Design the plate by which a thumb sets the gap between two feed wheels in an extruder. A 3.03 mm stud, the datum, is pressed into it and turns with it in the housing. Angles run anticlockwise from the sliding pin, with the plate at its open position; it closes clockwise.

- Fixed wheel pin, 3 mm, at radius 9.4, 180 degrees
- Sliding wheel pin, 3 mm, at 0 degrees: radius 9.4, 8.85, 8.78, 8.71 and 8.64 at five positions, 10 degrees apart
- Squeeze: 32 N between the pins at this plate
- Two sprung 3 mm balls press on it at radius 15, at 20 and 190 degrees, to mark the positions
- Stops in the housing, at radius 15, end its swing 1.15 degrees past the first and last positions
- A post with a 3 mm foot, fixed at radius 17.9, 76 degrees
- A hand grip starts at radius 25.6, at 110 degrees; thumb load 50 N at 43 mm
- A 7.4 mm gear stands at radius 15.3, 127 degrees
- Room in thickness: 1.65 mm
- 500 a year

The plate needs strength in little thickness and hard edges for the pins, so it is 1.5 mm 301 spring strip, cut by laser.

Two slots, 3.06 mm wide, do the work. The fixed pin's slot is an arc about the pivot, so that pin only takes the thrust. The sliding pin's slot steps inward, with a flat at each position so the squeeze can't turn the plate. The steps are as small as 0.07 mm, too fine for a laser edge, so both slots are finished by milling. The stud's 3 mm hole is reamed, since its press fit is only 0.03 mm. The first ramp ends at 6.5 degrees, well before the second position.

Two arcs of five 2.2 mm holes take the balls 0.48 mm deep. One arc's edge is cut back to clear the gear when closed.

The arm is 4.4 mm wide. By the post, 50 N bends it to 50 x 28.5 / 4.84 = 294 MPa, low for hard strip. The post's hole is countersunk for riveting. Four small barbs on the tang bite into the grip.

The model, in build123d:

```python
"""Lever plate."""

import math
from build123d import *

FLOOR_Z = 33.2
PIVOT_Z = 50  # the wheels' and the lever's height
BODY_HALF_W = 19.1
BODY_FLOOR = FLOOR_Z - PIVOT_Z
MOTOR_AT = (0, BODY_FLOOR + BODY_HALF_W)
ROOM = 0.3  # round what turns in a housing
MODULE = 0.5
PINION_TEETH = 10
RING_TEETH = 44
SLEEVE_TEETH, SLEEVE_SHIFT = 12, 0.4
WHEEL_TEETH, WHEEL_SHIFT = 36, 0.1  # the shift keeps the wheels in mesh with the lever open
PIN_D = 3
GROOVE_D = 16.8
GAPS = (2.1, 1.55, 1.48, 1.41, 1.34)  # between the grooves at the five positions, with the wheels pressed apart
PIN_PLAY = 0.1  # what the filament takes up in the slots and needle cages
FIXED_X = (GROOVE_D + GAPS[0] - PIN_PLAY) / 2  # the driven wheel stands clear of the filament's bore, and stays in mesh with the sleeve
SHIFTED_X = [GROOVE_D + gap - PIN_PLAY - FIXED_X for gap in GAPS]  # the lever moves the other
WHEELS = [(-FIXED_X, 0), (SHIFTED_X[0], 0)]
LEVER_ANGLE, DETENT_ANGLE = 110, 10
SWING = DETENT_ANGLE * (len(GAPS) - 1)
PLATE_T = 1.5
SLOT_W, CAM_LOBE_R, CAM_LOBE_W, WAIST_W = 3.06, FIXED_X, 6, 5.2
CAM_DWELL, SLOT_RUNOUT = 1.5, 2  # degrees to each side of a position, and past the two last
CLOSING_RAMP = (0.5, 6.5)  # degrees; the steep first ramp ends early, so that the pin stands on a flat at position 1 with all its play
PLUNGER_R, PLUNGER_ANGLES, DETENT_D = 15, (20, 190), 2.2
OVERRUN = round(math.degrees(ROOM / PLUNGER_R), 2)  # from the last detents to the stops
LEVER_STOPS = (-OVERRUN, SWING + OVERRUN)
POST_R, POST_ANGLE, POST_D, POST_EYE_D, ARM_W = 17.9, 76, 4, 5.6, 4.4
RIVET_D = PIN_D
RIVET_SINK = 0.4
KNEE_R, TANG_R, PLATE_FILLET = 21.5, 39, 0.8
BARB_R, BARB_L, BARB_H = (29, 34), 2, 0.2  # they bite into the grip


def polar(r, angle):
    return (r * math.cos(math.radians(angle)), r * math.sin(math.radians(angle)))


def beside(centre, r, angle):
    return tuple(a + b for a, b in zip(centre, polar(r, angle)))


def bearing_of(a, b):
    """The angle of the line from a to b."""
    return math.degrees(math.atan2(b[1] - a[1], b[0] - a[0]))


def meeting(a, ra, b, rb):
    """The point at ra from a and rb from b, left of the line from a to b."""
    d = math.dist(a, b)
    return beside(a, ra, bearing_of(a, b) + math.degrees(math.acos((ra**2 + d**2 - rb**2) / (2 * ra * d))))


def tip_d(teeth, shift=0):
    return MODULE * (teeth + 2 + 2 * shift)


GEAR_AT = meeting(WHEELS[0], MODULE * ((SLEEVE_TEETH + WHEEL_TEETH) / 2 + SLEEVE_SHIFT + WHEEL_SHIFT),
                  MOTOR_AT, MODULE * (PINION_TEETH + RING_TEETH) / 2)
GEAR_ANGLE = bearing_of((0, 0), GEAR_AT)
POST_AT = polar(POST_R, POST_ANGLE)
DETENTS = [polar(PLUNGER_R, angle + k * DETENT_ANGLE) for angle in PLUNGER_ANGLES for k in range(len(GAPS))]
UPRIGHT = (Align.CENTER, Align.CENTER, Align.MIN)
CUT = Mode.SUBTRACT


def link(a, b, width):
    """A bar with round ends about a and b."""
    with BuildSketch(mode=Mode.PRIVATE) as shape:
        SlotCenterPoint(((a[0] + b[0]) / 2, (a[1] + b[1]) / 2), b, width)
    return shape.sketch


def bow(r, start, angle, width):
    """A bar with round ends, bent about the origin."""
    with BuildSketch(mode=Mode.PRIVATE) as shape:
        SlotArc(Edge.make_three_point_arc(*[polar(r, start + angle * k / 2) for k in range(3)]), width)
    return shape.sketch


def fan(r, start, angle):
    """A sector about the origin."""
    with BuildSketch(mode=Mode.PRIVATE) as shape:
        with BuildLine():
            Polyline(polar(r, start), (0, 0), polar(r, start + angle))
            CenterArc((0, 0), r, start, angle)
        make_face()
    return shape.sketch


def boss(at, way, d, length, mode=Mode.ADD):
    with Locations(Plane(at, z_dir=way)):
        Cylinder(d / 2, length, align=UPRIGHT, mode=mode)


def bore(at, way, d, depth, lead_in=0):
    """A flat-bottomed hole, with a chamfer at its mouth."""
    boss(at, way, d, depth, CUT)
    if lead_in:
        with Locations(Plane(at, z_dir=way)):
            Cone(d / 2 + lead_in, d / 2, lead_in, align=UPRIGHT, mode=CUT)


def lever_arm(turn=0, room=0):
    """The arm goes round the pinion sleeve by the post, and ends in the grip's tang."""
    bends = [polar(r, angle - turn) for r, angle in ((PLUNGER_R, PLUNGER_ANGLES[0] + SWING), (POST_R, POST_ANGLE), (KNEE_R, LEVER_ANGLE), (TANG_R, LEVER_ANGLE))]
    with BuildSketch(mode=Mode.PRIVATE) as shape:
        for a, b in zip(bends, bends[1:]):
            add(link(a, b, ARM_W + 2 * room))
    return shape.sketch


def detent_lobes(turn=0, room=0):
    """The arcs that take the detent holes, each webbed to its cam lobe."""
    with BuildSketch(mode=Mode.PRIVATE) as shape:
        for angle, lobe in zip(PLUNGER_ANGLES, (0, 180)):
            ends = [polar(r, a - turn) for r, a in ((CAM_LOBE_R, lobe), (PLUNGER_R, angle), (PLUNGER_R, angle + SWING), (CAM_LOBE_R, lobe + SWING))]
            add(bow(PLUNGER_R, angle - turn, SWING, ARM_W + 2 * room))
            add(link(*ends[:2], ARM_W + 2 * room))
            add(link(*ends[2:], ARM_W + 2 * room))
            Polygon(*ends)
    return shape.sketch


def cam_lobes(turns=(0, 0), room=0):
    """Two opposite lobes round the slots, and the waist between them, swept over these turns."""
    first, last = -turns[1], SWING - turns[0]
    with BuildSketch(mode=Mode.PRIVATE) as shape:
        for angle in (first, last):
            add(link(polar(CAM_LOBE_R, angle), polar(-CAM_LOBE_R, angle), WAIST_W + 2 * room))
        for angle in (first, first + 180):
            add(fan(CAM_LOBE_R, angle, last - first))
            add(bow(CAM_LOBE_R, angle - SLOT_RUNOUT, last - first + 2 * SLOT_RUNOUT, CAM_LOBE_W + 2 * room))
    return shape.sketch


def cam_path():
    """The middle of the cam slot: a dwell at each position, and a ramp to the next. The filament presses the pin on its outer flank."""
    angles = [[k * DETENT_ANGLE - CAM_DWELL, k * DETENT_ANGLE + CAM_DWELL] for k in range(len(GAPS))]
    angles[0][0], angles[-1][1] = -SLOT_RUNOUT, SWING + SLOT_RUNOUT
    angles[0][1], angles[1][0] = CLOSING_RAMP
    return [polar(r, angle) for r, dwell in zip(SHIFTED_X, angles) for angle in dwell]


def cam_slots(width=SLOT_W):
    """The cam, and the round slot that takes its thrust to the fixed pin; both run on past the lever's stops."""
    path = cam_path()
    with BuildSketch(mode=Mode.PRIVATE) as shape:
        add(bow(FIXED_X, 180 - SLOT_RUNOUT, SWING + 2 * SLOT_RUNOUT, width))
        for a, b in zip(path, path[1:]):
            add(link(a, b, width))
    return shape.sketch


def plate_outline(with_lever):
    """Two cam lobes and an arm to the post; with_lever adds the detent lobes and the tang."""
    with BuildSketch(mode=Mode.PRIVATE) as shape:
        add(cam_lobes())
        add(link(polar(CAM_LOBE_R, SWING), POST_AT, ARM_W if with_lever else POST_D))
        if with_lever:
            with Locations(POST_AT):
                Circle(POST_EYE_D / 2)
            add(detent_lobes())
            add(lever_arm())
            with Locations(polar(math.hypot(*GEAR_AT), GEAR_ANGLE + LEVER_STOPS[1])):  # clears the pinion sleeve at position 4
                Circle(tip_d(SLEEVE_TEETH, SLEEVE_SHIFT) / 2 + ROOM, mode=CUT)
        fillet(sharp_corners(shape.face()), PLATE_FILLET)
        for r in BARB_R if with_lever else ():
            with Locations(polar(r, LEVER_ANGLE)):
                Trapezoid(ARM_W + 2 * BARB_H, BARB_L, math.degrees(math.atan2(BARB_L, BARB_H)), rotation=LEVER_ANGLE - 90)
    return shape.sketch


def sharp_corners(face):
    edges = face.outer_wire().order_edges()
    return [v for a, b in zip(edges, edges[1:] + edges[:1]) if (a % 1).dot(b % 0) < 0.95
            for v in face.vertices() if (Vector(v) - a @ 1).length < 1e-4]


with BuildPart() as plate:
    with BuildSketch():
        add(plate_outline(True))
        add(cam_slots(), mode=CUT)
    extrude(amount=PLATE_T)
    Hole(PIN_D / 2)
    with Locations(*DETENTS):
        Hole(DETENT_D / 2)
    bore((*POST_AT, 0), (0, 0, 1), RIVET_D, PLATE_T, RIVET_SINK)

result = plate.part
```
